A spring-loaded plunger holds a safety joint shut in a prosthetic leg. This part keeps its spring stack straight, and holds plunger and springs in the body when the cam plate in front is taken off. Measured backward from the plunger's tail: the tail has an M6 hole 9.5 mm deep; 30 disc springs of 8.2 mm bore, with shims of 8.1 mm, fill the first 36.5 mm and press with 520 N; a wall with an 8.2 mm hole follows, up to 40 mm; behind it is an 11 mm bore. A fixed cross shaft begins at 50.5 mm and is fitted later. When the joint opens, the plunger moves back by 3.8 mm. The joint swings on to 60 degrees, and on the way the cam plate leaves the plunger's nose. The surroundings are damp. Order quantity is 300 a year.

This is a long shoulder screw, turned from stainless 420. Its shank is 8 mm, close enough to line up the shims and springs and still free in the wall's hole.

The M6 end screws into the plunger until the shank's shoulder seats on the tail. Its relief groove, 4.6 mm across, bears 31 MPa when the guide holds back the 520 N.

A 10.5 mm head runs in the rear bore. Its underside stands 40.3 mm from the tail, 0.3 mm behind the wall, so with the joint shut the cam takes the spring force and the guide takes none. With the cam plate off, or swung clear of the nose in a wide opening, the head lands on the wall and the guide holds the springs, at the 31 MPa above. The overall reach is 46.4 mm; after 3.8 mm of travel that still leaves 0.3 mm to the cross shaft. A 4 mm hexagon socket in the head drives it before that shaft goes in.

The part in FreeCAD (millimetres):

```python
"""Spring guide."""

import math

import FreeCAD as App
import Part
from FreeCAD import Vector

Z = Vector(0, 0, 1)
POINT = 0.3  # height of a drill's point, in diameters

KEY_AF = 4
KEY_DEPTH = 3.5
NOSE_CENTRE = -26.5
PLUNGER_TAIL = 16
STACK_Y = NOSE_CENTRE + PLUNGER_TAIL
GUIDE_HEAD_Y = 29.8
GUIDE_END_Y = 35.9
GUIDE_LENGTH = GUIDE_END_Y - STACK_Y
SPRING_GUIDE = [(0, -8), (2.3, -8), (3, -7.3), (3, -1.5), (2.3, -1.5), (2.3, 0), (4, 0), (4, GUIDE_HEAD_Y - STACK_Y), (5.25, GUIDE_HEAD_Y - STACK_Y),
                (5.25, GUIDE_LENGTH - 0.5), (4.75, GUIDE_LENGTH), (0, GUIDE_LENGTH)]


def half_section(profile):
    """A turned piece's half section from (radius, height) corners."""
    points = [Vector(r, 0, z) for r, z in profile]
    return Part.Face(Part.makePolygon(points + points[:1]))


def hexagon(z, across_flats):
    radius = across_flats / 2 / math.cos(math.radians(30))
    points = [Vector(radius * math.cos(math.radians(60 * i)), radius * math.sin(math.radians(60 * i)), z) for i in range(6)]
    return Part.Face(Part.makePolygon(points + points[:1]))


def key_hole(top):
    """The pilot of a broached hexagon socket."""
    r, depth = KEY_AF / 2, KEY_DEPTH + 0.5
    profile = [(0, top), (r, top), (r, top - depth), (0, top - depth - POINT * KEY_AF)]
    return half_section(profile).revolve(Vector(0, 0, 0), Z, 360)


part = half_section(SPRING_GUIDE).revolve(Vector(0, 0, 0), Z, 360)
part = part.cut(key_hole(GUIDE_LENGTH))
part = part.cut(hexagon(GUIDE_LENGTH, KEY_AF).extrude(Vector(0, 0, -KEY_DEPTH)))

result = part.removeSplitter()
Part.show(result)
```
